Under a drone's body hangs a plate with the battery on top and a camera slide below. Datum is its centre: x to the side, y fore and aft.

- Four 5 mm posts hold it from above at (±33.5, ±66), with M2.5 screws from below.
- Four rail hangers bolt underneath at y ±74. Their feet are 21 × 5 mm, centred at x ±30, with M2.5 threads at x ±22 and ±38.
- One clamp bolts underneath at (30, 56). Its foot is 28 × 8 mm, from x 12.5 to 40.5, with threads at x 22 and 38.
- The battery is 50 × 140 mm, weighs 1 kg and lies directly on the plate under a 20 mm strap. Nothing may press into it.
- Folded arms, 16 mm tubes, hang upright at (±50.8, ±87.9).

In a landing the two front hangers together pull with 84 N. Make 300 a year, light and without special tooling.

Everything bolts to one flat level, so a routed plate is enough. I use 2 mm phenolic laminate. The front hangers pull 8 mm beyond the posts; 84 × 8 N mm over the drilled section there is about 14 MPa.

The plate is 160 mm long. It is 85 mm wide only at the ends, where the posts, hanger feet and clamp foot need it. Between y ±50 it narrows to 65 mm. The 3 mm corner rounds leave more than 4 mm to the folded arms.

The ten hanger and clamp screws come from above, on the battery's side, so their holes are countersunk to 5.6 mm and the heads lie flush. The post screws come from below and need only 2.7 mm holes.

Two slots, 26 × 3 mm, at x ±24.5 take the 20 mm strap. The battery covers all but 1 mm of each slot's width, so the strap must be thin. Small slots and a pattern of holes and chevrons take out some weight. They all lie under the battery, so no cable tie may go through them: it would press into the cells. Cables can be tied to the posts instead.

The model, in FreeCAD:

```python
"""Battery plate."""

import FreeCAD as App
import Part
from FreeCAD import Vector

M25_CLEAR = 2.7
COUNTERSINK = 5.6  # ISO 10642 M2.5: heads that face the battery lie flush
PLATE_T = 2
EAR_ROUND = 3
BATTERY_POST = (33.5, 66)
BATTERY_L, BATTERY_W, BATTERY_WAIST, BATTERY_EAR = 160, 85, 65, 50
DIAMONDS, DIAMOND, DIAMOND_HOLE = ((0, 42), (8.3, 61)), (5.6, 4.7), 3.6
STRAP_SLOT, STRAP_X = (26, 3), 24.5  # for 20 mm straps
TIE_SLOT, TIE_SLOT_AT = (7, 5), (19, 26)
CHEVRON, CHEVRON_AT, CHEVRON_ANGLE = (13.5, 3.2), (16.5, 9), 30
ARROW = ((9.5, -12), (16, 0), (9.5, 12))
SMALL_HOLES = ((0, 0), (4.5, 0), (0, 21), (5, 20), (8, 14), (8, -14))
RAIL_PITCH = 60
HANGER_PITCH = 16
HANGER_Y = 74
RAIL_CLAMP_Y = 56


def quad(x, y):
    """A point and its mirror images in both axes."""
    return sorted({(sx * x + 0, sy * y + 0) for sx in (-1, 1) for sy in (-1, 1)})


HANGER_SCREWS_X = [(RAIL_PITCH + s * HANGER_PITCH) / 2 for s in (-1, 1)]
HANGER_SCREWS = [p for x in HANGER_SCREWS_X for p in quad(x, HANGER_Y)] + [(x, RAIL_CLAMP_Y) for x in HANGER_SCREWS_X]


def rounded_prism(points, radius, thickness):
    """A polygon extruded upwards, with its corners rounded."""
    corners = [Vector(x, y, 0) for x, y in points]
    prism = Part.Face(Part.makePolygon(corners + corners[:1])).extrude(Vector(0, 0, thickness))
    upright = [e for e in prism.Edges if e.BoundBox.ZLength > thickness / 2]
    return prism.makeFillet(radius, upright)


def slot(length, width, x, y, thickness, angle=0):
    """A round-ended slot of the given overall length, centred on (x, y)."""
    r = width / 2
    a = length / 2 - r
    wire = Part.Wire([
        Part.LineSegment(Vector(-a, -r, 0), Vector(a, -r, 0)).toShape(),
        Part.Arc(Vector(a, -r, 0), Vector(a + r, 0, 0), Vector(a, r, 0)).toShape(),
        Part.LineSegment(Vector(a, r, 0), Vector(-a, r, 0)).toShape(),
        Part.Arc(Vector(-a, r, 0), Vector(-a - r, 0, 0), Vector(-a, -r, 0)).toShape(),
    ])
    solid = Part.Face(wire).extrude(Vector(0, 0, thickness))
    solid.rotate(Vector(0, 0, 0), Vector(0, 0, 1), angle)
    solid.translate(Vector(x, y, 0))
    return solid


def flat(outline, openings, holes, thickness, sunk=()):
    """A routed plate: its outline, less openings, drilled holes {diameter: places} and countersinks in its top."""
    plate = outline
    if openings:
        plate = plate.cut(openings)
    for diameter, places in holes.items():
        plate = plate.cut([Part.makeCylinder(diameter / 2, thickness, Vector(x, y, 0)) for x, y in places])
    if sunk:
        depth = COUNTERSINK / 2  # to the tip of a 90 degree cone
        plate = plate.cut([Part.makeCone(0, COUNTERSINK / 2, depth, Vector(x, y, thickness - depth)) for x, y in sunk])
    return plate


def battery_plate_layout():
    waist, ear, end = BATTERY_WAIST / 2, BATTERY_W / 2, BATTERY_L / 2
    right = [
        (ear, -end), (ear, -BATTERY_EAR), (waist, -BATTERY_EAR),
        (waist, BATTERY_EAR), (ear, BATTERY_EAR), (ear, end),
    ]
    left = [(-x, y) for x, y in reversed(right)]
    outline = rounded_prism(right + left, EAR_ROUND, PLATE_T)

    openings = []
    for side in (-1, 1):
        openings.append(rounded_prism([(side * x, side * y) for x, y in ARROW], 1.1, PLATE_T))
        for s in (-1, 1):
            angle = side * (90 + s * CHEVRON_ANGLE)
            openings.append(slot(*CHEVRON, side * CHEVRON_AT[0], s * CHEVRON_AT[1], PLATE_T, angle))
            openings.append(slot(*TIE_SLOT, side * TIE_SLOT_AT[0], s * TIE_SLOT_AT[1], PLATE_T))
        openings.append(slot(*STRAP_SLOT, side * STRAP_X, 0, PLATE_T, 90))

    corners = quad(DIAMOND[0], 0) + quad(0, DIAMOND[1])
    diamonds = [(x + dx, y + dy) for at in DIAMONDS for x, y in quad(*at) for dx, dy in corners]
    screws = quad(*BATTERY_POST) + HANGER_SCREWS
    return outline, openings, {M25_CLEAR: screws + list(SMALL_HOLES), DIAMOND_HOLE: diamonds}, PLATE_T, HANGER_SCREWS


result = flat(*battery_plate_layout())
Part.show(result)
```
